Right-angle drive, 1 to 1, inside a swivelling wheel unit on a toy. Your gear sits on the lower end of an upright steel spindle, 2 mm in diameter and knurled to 2.08 mm where the gear is pressed on, and turns a level 2 mm axle. Take the point where the two axes cross as datum.

The spindle ends 2.4 mm above it. The wheel unit's hub, a ring 5.4 mm across, has its lower face 5.5 mm above it. When the toy is picked up, the unit hangs on your gear by that ring. The road wheels' inner faces stand 5.5 mm to either side. The partner on the axle will copy your tooth form, in nylon.

Torque is 15 mN·m running and 55 mN·m for half a second when stalled, at 230 rpm, greased and enclosed. We'll build 100,000 a year.

The gap between the road wheels sets the size. Twelve teeth of module 0.7 give a pitch diameter of 8.4 mm. Trimmed to 8.8 mm outside, the gear clears each wheel by 1.1 mm. On a 45° cone, 12 teeth act like 12 × √2 = 17 on a spur gear, so the roots are hardly undercut.

The gear runs from 2.4 to 5.4 mm above the crossing point. Its flat back leaves 0.1 mm to the hub's ring and carries the hanging unit.

At stall the teeth see 55 mN·m / 3.3 mm = 17 N. With 2.5 mm of face and a mean module of 0.55, that is about 17 / (2.5 × 0.55 × 0.3) = 40 MPa, which acetal bears for half a second. Acetal also runs well against the nylon partner.

It is injection moulded, with all teeth facing one mould half. The bore is 1.97 mm, a press fit on the spindle, with a lead-in at the back. The spindle's knurl holds the stall torque, as acetal's grip on smooth steel relaxes in time.

The part in build123d (millimetres):

```python
"""Spindle mitre."""

import math
from build123d import *

PIN = 2
GRIP = 0.03  # a pin is so much larger than its seat; its knurl stands 0.08 more, so that it passes a running bore, and is not drawn
TIGHT = PIN - GRIP
BACKLASH = 0.05
MITRE_MODULE, MITRE, MITRE_R, MITRE_Z = 0.7, 12, 4.4, (2.4, 5.4)  # toe and back, from where the axes cross


def polar(centre, radius, angle):
    return (centre[0] + radius * math.cos(math.radians(angle)), centre[1] + radius * math.sin(math.radians(angle)))


def spot(axis, point, at):
    u, v = point[:2]
    return Vector({"x": (at, u, v), "y": (u, at, v), "z": (u, v, at)}[axis])


def boss(axis, centre, d, start, end, draft=0.7):
    """A round pad, d across at its start."""
    plane, long = Plane(spot(axis, centre, start), z_dir=spot(axis, (0, 0), end - start)), abs(end - start)
    return Solid.make_cone(d / 2, d / 2 - long * math.tan(math.radians(draft)), long, plane) if draft else Solid.make_cylinder(d / 2, long, plane)


def led_in(axis, centre, d, start, end, lead=0.3):
    """A hole with a lead-in chamfer at its start."""
    way = math.copysign(lead, end - start)
    return turned(axis, centre, [(0, start), (d / 2 + lead, start), (d / 2, start + way), (d / 2, end), (0, end)])


def turned(axis, centre, profile):
    """A revolved sketch of (radius, place along the axis)."""
    wire = Wire.make_polygon([spot(axis, (centre[0] + r, centre[1]), at) for r, at in profile])
    return Solid.revolve(Face(wire), 360, Axis(spot(axis, centre, 0), spot(axis, (0, 0), 1)))


def cut(*tools):
    add(list(tools), mode=Mode.SUBTRACT)


def involute(module, teeth, shift, angle):
    """The edges of one tooth about the given direction, from root to root, and the corners where it starts and ends."""
    pitch, pressure = module * teeth / 2, math.radians(20)
    base, root, tip = pitch * math.cos(pressure), pitch + module * (shift - 1.25), pitch + module * (shift + 1 - 0.1 * (shift > 0))
    low = max(base, root)
    radii = (low, low + 0.4 * (tip - low), tip)
    left, right = ([Vector(*polar((0, 0), r, angle + s * math.degrees(half_tooth(module, teeth, shift, r)))) for r in radii] for s in (-1, 1))
    edges = [Edge.make_three_point_arc(*left), Edge.make_line(left[2], right[2]), Edge.make_three_point_arc(*right[::-1])]
    first, last = left[0] * (root / low), right[0] * (root / low)
    if low > root:
        edges = [Edge.make_line(first, left[0]), *edges, Edge.make_line(right[0], last)]
    return edges, first, last


def half_tooth(module, teeth, shift, radius):
    """Half the angle that a 20 degree involute tooth covers at a radius."""
    pressure = math.radians(20)
    there = math.acos(min(module * teeth / 2 * math.cos(pressure) / radius, 1))
    return (math.pi / 2 + 2 * shift * math.tan(pressure) - BACKLASH / module) / teeth + math.tan(pressure) - pressure - math.tan(there) + there


toe, back = MITRE_Z
cone = MITRE_MODULE * MITRE / math.sqrt(2)
edges, first, last = involute(MITRE_MODULE, MITRE * math.sqrt(2), -0.04, 0)
foot = [last, last * 0.95, first * 0.95, first]
heel = Plane((0, 0, MITRE_MODULE * MITRE), x_dir=(1, 0, -1), z_dir=(1, 0, 1)) * Wire([*edges, *(Edge.make_line(a, b) for a, b in zip(foot, foot[1:]))])
tooth = Solid.make_loft([heel.scale(share, about=(0, 0, 0)) for share in (0.4, 1.4)], True)
root = math.tan(math.radians(45) - math.atan(1.29 * MITRE_MODULE / cone))
with BuildPart() as bevel:
    add(turned("z", (0, 0), [(0, toe), (root * toe, toe), (root * back, back), (0, back)]))
    add([tooth.rotate(Axis.Z, 360 * k / MITRE) for k in range(MITRE)])
    add(boss("z", (0, 0), 2 * MITRE_R, back, toe), mode=Mode.INTERSECT)
    cut(led_in("z", (0, 0), TIGHT, back, 0))

result = bevel.part
```
